A robot's wrist is open on both flanks, with a belt drive on one side and a turn of cables on the other; 600 identical covers a year are to close them. Take the bend axis as datum, x outward and y toward the forearm. The flank lies at x = 74 and slopes in at 15° from y = 160 to 220; a 1 mm gasket lies on it. The flank's outline is a round of 59 mm radius about the axis with a bar 100 mm high toward the forearm; its opening is a round of 42.5 mm radius with a bar 70 mm high that ends at y = 158. M3 threads are at (y, z) = (−49, 0) and (99, ±42), and on the slope 48 mm past the kink at z = ±42. Two pulleys, 32 mm across, reach out to x = 86.2, at y = 0 and 127.5; the second can shift 2 mm. The cables stay inside x = 84; their turn about the axis narrows from 75 mm across at the flank to 53 mm there. The whole wrist has to pass a 220 mm round opening and gets knocked and wiped.

Only the pulleys and the cables need depth, so the cover is a flat plate 4 mm thick with a bulge over them. It follows the flank and its slope. I sand-cast it in A356 on a core that forms the inside, then face both lands.

On the gasket, the bulge's ceiling lies at x = 89, which clears the pulleys by 2.8 mm; its outside lies at x = 93. The bulge is a round about the axis with a bar toward the second pulley. Its sides lean in at 35°, which releases easily from the sand and leaves no steep ledge for paint or for a cabinet's edge to catch. The corners of both covers together stay within a circle of about 197 mm.

The five button heads are sunk 2 mm, so they lie below the surface, with 2 mm of metal under them. The cover is symmetrical about y, so turning it over serves the other flank, and one pattern makes both.

CAD program (CadQuery, mm):

```python
"""Wrist cover, about the bend axis: x outward, y toward the forearm. It is drawn without its gasket, so 1 mm further in than it sits."""

import math
import cadquery as cq

DRAFT = 1
SPONGE = 1
CLEARANCE, SEAT, SEAT_DEPTH = 3.4, 6, 2  # M3 button screws
TUBE_FRONT = 220
WRIST_R, WRIST_HIGH, WRIST_HALF, WRIST_KINK, WRIST_SLOPE = 59, 50, 74, 160, 15
GUARD_T, GUARD_TOP, GUARD_R, GUARD_HALF, GUARD_DRAFT, GUARD_BLEND = 4, 92, 39, 31, 35, 5
GUARD_SCREWS, GUARD_REAR_SCREW = ((-49, 0), (99, 42), (99, -42)), (48, 42)  # the rear pair: along the slope, and up


def sin(degrees):
    return math.sin(math.radians(degrees))


def cos(degrees):
    return math.cos(math.radians(degrees))


def tan(degrees):
    return math.tan(math.radians(degrees))


def side(x, y=0, z=0):
    """The plane across x at that place; its u and v are y and z."""
    return cq.Workplane("YZ", origin=(x, y, z))


def keyhole(r, half, end, hollow, corner=0):
    """A round about the bend axis with a bar toward the forearm, as (y, z)."""
    outline = (
        cq.Sketch()
        .circle(r)
        .push([(end / 2, 0)])
        .rect(end, 2 * half)
        .reset()
        .clean()
        .vertices("<X")
        .fillet(hollow)
        .reset()
    )
    if corner:
        outline = outline.vertices(">X").fillet(corner).reset()
    return outline


def wrist_plan(over):
    """The wrist from above, so much over its finished flanks: parallel, then narrowing to the forearm."""
    half, kink, rear = WRIST_HALF + over, WRIST_KINK + over * tan(WRIST_SLOPE / 2), TUBE_FRONT + 20
    narrow = half - (rear - kink) * tan(WRIST_SLOPE)
    return (
        cq.Workplane("XY")
        .polyline([(half, -80), (half, kink), (narrow, rear), (-narrow, rear), (-half, kink), (-half, -80)])
        .close()
        .extrude(80, both=True)
    )


def guard_bulge(start, end):
    """The cover's bulge from its foot, whose blend runs out at the kink."""
    outline = keyhole(GUARD_R + 0.3, GUARD_HALF + 0.3, WRIST_KINK - 2, 10, 14)
    return (
        side(start)
        .placeSketch(outline)
        .extrude(end - start, taper=GUARD_DRAFT)
        .faces(">X")
        .edges()
        .fillet(3)
    )


def wrist_cover_skin():
    face = WRIST_HALF + GUARD_T
    flat = (
        side(45)
        .placeSketch(keyhole(WRIST_R + 0.5, WRIST_HIGH + 0.5, TUBE_FRONT - 2, 24))
        .extrude(face + 1 - 45, taper=DRAFT)
        .intersect(wrist_plan(GUARD_T))
    )
    seam = cq.selectors.BoxSelector(
        (face - 0.1, -GUARD_R - 5, -GUARD_R - 5),
        (face + 0.1, WRIST_KINK - 1, GUARD_R + 5),
        boundingbox=True,
    )
    return flat.union(guard_bulge(face - 0.4, GUARD_TOP)).edges(seam).fillet(GUARD_BLEND)


# a cover stands off both lands by its gasket
land = (WRIST_HALF - SPONGE, -SPONGE * tan(WRIST_SLOPE / 2), 0)
front = side(*land).workplane(offset=SPONGE + GUARD_T)
slope = cq.Workplane(
    cq.Plane(
        origin=(land[0], WRIST_KINK + land[1], 0),
        xDir=(-sin(WRIST_SLOPE), cos(WRIST_SLOPE), 0),
        normal=(cos(WRIST_SLOPE), sin(WRIST_SLOPE), 0),
    )
).workplane(offset=SPONGE + GUARD_T)

cover = (
    wrist_cover_skin()
    .cut(guard_bulge(WRIST_HALF - 3, GUARD_TOP - GUARD_T))
    .cut(wrist_plan(0))
)
cover = (
    cover.copyWorkplane(front)
    .pushPoints(GUARD_SCREWS)
    .cboreHole(CLEARANCE, SEAT, SEAT_DEPTH, depth=SPONGE + GUARD_T)
)
cover = (
    cover.copyWorkplane(slope)
    .pushPoints([(GUARD_REAR_SCREW[0], a * GUARD_REAR_SCREW[1]) for a in (-1, 1)])
    .cboreHole(CLEARANCE, SEAT, SEAT_DEPTH, depth=SPONGE + GUARD_T)
)

result = cover
```
